A robot's camera hangs under a small roof, and a single column behind the camera holds that roof up. Twenty columns are needed a year.

- The roof's base must sit 115 mm above the plate that the column stands on.
- Plate and base each have four holes for M5 screws, 10 mm ahead of and behind the column's axis and 13 mm to either side. The screws reach 8 mm past the plate and 8.5 mm past the base.
- Four camera leads of 3 mm run up the axis, protected from the weather. Plate and base have 16 mm holes there.
- Room round the axis: 22 mm ahead, where leads hang; 24 mm behind and 42 mm to either side, where a housing wraps round it.
- When the robot rolls over, 450 N may push on the roof's edge from any side, 150 mm above the plate. The roof reaches 140 mm ahead of the column's axis.
- Rain and mud.

The roll-over sets the footprint: 450 × 0.15 = 67 N m at the foot. Pushed fore and aft, the worse way for bending, a column 40 mm deep loads each of its two far screws with 67,000 / (2 × (30 + 10² / 30)) = 1,000 N, which M5 carries well.

A push from the side at the roof's front end is harder on the screws, as it also twists the column with 450 × 0.14 = 63 N m. The four screws stand 16.4 mm from the axis, so the twist puts 63,000 / (4 × 16.4) = 960 N of shear on each; with its share of the push itself, the worst one gets 1,030 N. Bending adds a pull of 880 N. Together that equals a pull of √(880² + 3 × 1,030²) = 2,000 N. M5 still carries it: in A2-70 stainless it yields at about 6,400 N.

So the post is a solid flat bar of 6061, 40 × 45 mm, sawn to 115 mm. A thin tube would weigh less, but it would need end flanges for the screws. Here the threads go straight into the ends, 12 mm deep.

A 16 mm bore through the middle carries the leads out of the rain. Between it and each thread there are 5.9 mm of wall.

The four long edges get 8 mm chamfers, which take off weight and sharp corners and still leave 5.6 mm outside the threads. The front face stays 2 mm clear of the hanging leads' space. Powder coating covers the outside, with the threads masked.

The part in CadQuery (millimetres):

```python
"""Post."""

import cadquery as cq

PITCH = {3: 0.5, 4: 0.7, 5: 0.8, 6: 1, 16: 2}
DECK_Z = 210
PAYLOAD_T = 5
PAYLOAD_Z = DECK_Z + PAYLOAD_T
POST_SIZE = (40, 45)
POST_CHAMFER = 8
POST_BORE = 16
POST_TOP = 330
POST_SCREWS = [(x, y) for x in (-10, 10) for y in (-13, 13)]


def tapped(d, depth, points, plane):
    """Blind threads, drilled three pitches deeper."""
    core, deep = round(d - PITCH[d], 1) / 2, depth + 3 * PITCH[d]
    tool = (
        cq.Workplane("XZ")
        .polyline([(0, 0), (d / 2, 0), (d / 2, -depth), (core, -depth), (core, -deep), (0, -deep - 0.6 * core)])
        .close()
        .revolve(360, (0, 0, 0), (0, 1, 0))
        .val()
    )
    return cq.Workplane(plane).pushPoints(points).eachpoint(lambda loc: tool.moved(loc), True)


long, wide = POST_SIZE
high = POST_TOP - PAYLOAD_Z
top = cq.Plane(origin=(0, 0, high), xDir=(1, 0, 0), normal=(0, 0, 1))
bottom = cq.Plane(origin=(0, 0, 0), xDir=(1, 0, 0), normal=(0, 0, -1))

post = (
    cq.Workplane("XY")
    .box(long, wide, high, centered=(True, True, False))
    .edges("|Z")
    .chamfer(POST_CHAMFER)
    .cut(cq.Workplane("XY").circle(POST_BORE / 2).extrude(high))
    .cut(tapped(5, 12, POST_SCREWS, top))
    .cut(tapped(5, 12, POST_SCREWS, bottom))
)

result = post
```
